Design the soft end stop for the upward travel of a robot's lift. A 20 mm shaft slides through a nut, and a steel collar on the shaft, 38 mm across, comes up from below. The moving load is 10.6 kg at up to 1.1 m/s. The collar also rests here gently when the lift's zero is set.

Heights are from a shoulder on the nut, 39 mm across, that faces down. Below it the nut has a plain spigot, 26 mm across and 8 mm long. The collar must touch at -22 mm.

Your part turns with the nut. A fixed guard surrounds it: 41 mm inside down to -3 mm, then a 35 mm mouth down to -6 mm. The guard is fitted afterwards. Should the stop ever work loose, it must not fall on the work. Quantity: 400 a year.

The load brings ½ x 10.6 x 1.1² = 6.4 J, and I estimate that the drive's rotors add twice as much. Urethane takes this and springs back, and as a round sleeve it can be turned from rod without a mould.

The sleeve is 22 mm long, from the nut's shoulder to the collar's contact height. Its outside is 33 mm, which runs 1 mm clear of the guard's mouth, and its 22 mm bore clears the shaft by 1 mm. The 14 mm below the spigot do the work. Their section is 475 mm², so stopping all 19 J in 5 mm would take about 3.8 kN on average, or 8 MPa.

The upper end has a socket of 25.6 mm, 0.4 mm under the spigot, so it grips without glue. A rim 36.6 mm across and 1.5 mm high sits above the 35 mm mouth. If the grip fails, the rim catches there.

CAD program (build123d, mm):

```python
"""Lower buffer. z = 0 is the face that the collar meets, and the nut's shoulder is at z = 22.

SPLINE_NUT_Z and BUFFER_Z are heights in the robot's arm; only their difference counts here.
"""

from build123d import *

SLEEVE_GRIP = 0.4
LEAD_IN = 0.5
SHAFT_D = 20
SPLINE_NUT_Z = (-41, 19)
BUFFER_D, BUFFER_Z, BUFFER_SPIGOT = 33, -55, (26, 8)
BUFFER_RIM = (36.6, 1.5)  # wider than the guard's mouth, so that the buffer cannot drop


def half_section(*corners):
    """Sketch for a revolve about z: (radius, z), with a third size for a chamfer, or less than 0 for a round."""
    with BuildSketch(Plane.XZ) as section:
        Polygon(*[corner[:2] for corner in corners], align=None)
        for r, z, *edge in corners:
            if edge:
                vertex = section.vertices().sort_by_distance((r, z, 0))[0]
                chamfer(vertex, edge[0]) if edge[0] > 0 else fillet(vertex, -edge[0])
    return section.sketch


length, grip = SPLINE_NUT_Z[0] + BUFFER_SPIGOT[1] - BUFFER_Z, (BUFFER_SPIGOT[0] - SLEEVE_GRIP) / 2
with BuildPart() as buffer:
    revolve(half_section((SHAFT_D / 2 + 1, 0), (BUFFER_D / 2, 0, -1.5), (BUFFER_D / 2, length - BUFFER_RIM[1]), (BUFFER_RIM[0] / 2, length - BUFFER_RIM[1]), (BUFFER_RIM[0] / 2, length),
                         (grip, length, LEAD_IN), (grip, length - BUFFER_SPIGOT[1]), (SHAFT_D / 2 + 1, length - BUFFER_SPIGOT[1])), Axis.Z)

result = buffer.part
```
